Where each of a motor's two leads enters the housing, a plastic clamp is screwed over it, and the joint under the clamp's rim must keep out dust. The rim is 17 mm long and 12 mm wide with a 1.4 mm wall; one end is closed, with corners of 5.5 mm radius, and at the other the lead comes in. With the screws tight, the rim stops 1.2 mm from its seat. The lead's rubber grommet, 9.2 mm wide, lies between the side walls near the open end. The clamp is fitted from the side with the motor lying flat, so the seal must not drop off. Frame temperature is up to 95 °C. A motor has two, which makes 40,000 a year.

The grommet already closes the end where the lead enters, so the gasket is a horseshoe that follows the other three sides of the rim. It is cut on a steel-rule die from soft nitrile sheet with an adhesive back, and is stuck to the clamp before that goes on.

The sheet is 1.5 mm thick and is pressed to 1.2 mm, a squeeze of 20%. The weak spot is where gasket meets grommet. I therefore make the band 1.6 mm wide, 0.2 mm more than the wall. The legs then stand 8.8 mm apart and press on the 9.2 mm grommet from both sides. The outer corners match the rim's 5.5 mm radius, and the inner ones are 3.9 mm.

CAD program (CadQuery, mm):

```python
"""Clamp gasket. A horseshoe of self-adhesive sheet, stuck to a clamp's rim; its two legs close on the grommet."""

import cadquery as cq

CLAMP_W = 12
CLAMP_R = 5.1
CLAMP_L = 17
SQUEEZE = 0.2
BUSH_D = 9.2
PACKING_T = 1.5

wall = CLAMP_W / 2 - BUSH_D / 2 + SQUEEZE


def outline(inset):
    return (
        cq.Workplane("XY")
        .box(CLAMP_L - inset, CLAMP_W - 2 * inset, PACKING_T, centered=(False, True, False))
        .edges("|Z and >X")
        .fillet(CLAMP_R + 0.4 - inset)
    )


gasket = outline(0).cut(outline(wall))

result = gasket
```
